On our reading lamp a vertical rod, 14 across, slides in a guide with a 14.5 bore. The user locks it by finger with the piece I'd like you to design.

Measure from the guide's axis. A tapped M6x1 hole runs in horizontally from the guide's rounded nose at 20.5 to the bore's wall at 7.25. The rod's near side is at 7 when centred and 6.75 when pressed away. The tip must press the rod with at least 105 N, and the user should need no more than 0.6 N m. Nothing but the rod may stop the screw. Outside the nose there is free space.

It is turned several times a day at most, in dry rooms, and it is in plain sight. Yearly need: 20,000.

The force is modest. With the usual factor of 0.2, 105 N on M6 takes 0.2 x 105 x 6 = 126 N mm, about a fifth of what is allowed. On a knob 21.5 across that is some 12 N at the fingers.

What matters more is that the screw really reaches the rod. From the nose to the pressed-away rod is 13.75, so the shank is 14.5 long and the collar stays 0.75 clear of the nose. With a shank under 13.75 the collar could seat first, and the screw would feel tight while the rod was loose.

The collar, 14 across and 6 long, holds the knob away from the nose to give the fingers room. The knob is 9 long with 1.5 chamfers.

Everything is round on one axis, so it is turned in one piece from free-cutting steel bar. A relief 1.5 wide ends the thread at the collar, and the tip is chamfered to a flat of 4.6. The thread is masked when the rest is painted.

The part in CadQuery (millimetres):

```python
"""Thumb screw. The tip is on z = 0."""

import cadquery as cq

ROOT_DEPTH, UNDERCUT_W = 0.7, 1.5  # relief at the end of a cut thread
SCREW_D, SCREW_L = 6, 14.5
SCREW_COLLAR_D, SCREW_COLLAR_L = 14, 6
SCREW_HEAD_D, SCREW_HEAD_L = 21.5, 9


def threaded_end(d, length, tip=0):
    """Corners of a 1 mm pitch thread, from the chamfer at its tip to the relief at its shoulder."""
    r, root, end = d / 2, d / 2 - ROOT_DEPTH, tip + length
    return (root, tip), (r, tip + ROOT_DEPTH), (r, end - UNDERCUT_W), (root, end - UNDERCUT_W), (root, end)


collar, head, under = SCREW_COLLAR_D / 2, SCREW_HEAD_D / 2, SCREW_L + SCREW_COLLAR_L
top = under + SCREW_HEAD_L
knob = (collar, under), (head - 1.5, under), (head, under + 1.5), (head, top - 1.5), (head - 1.5, top)
screw = (
    cq.Workplane("XZ")
    .polyline([(0, 0), *threaded_end(SCREW_D, SCREW_L), (collar, SCREW_L), *knob, (0, top)])
    .close()
    .revolve(360, (0, 0, 0), (0, 1, 0))
)

result = screw
```
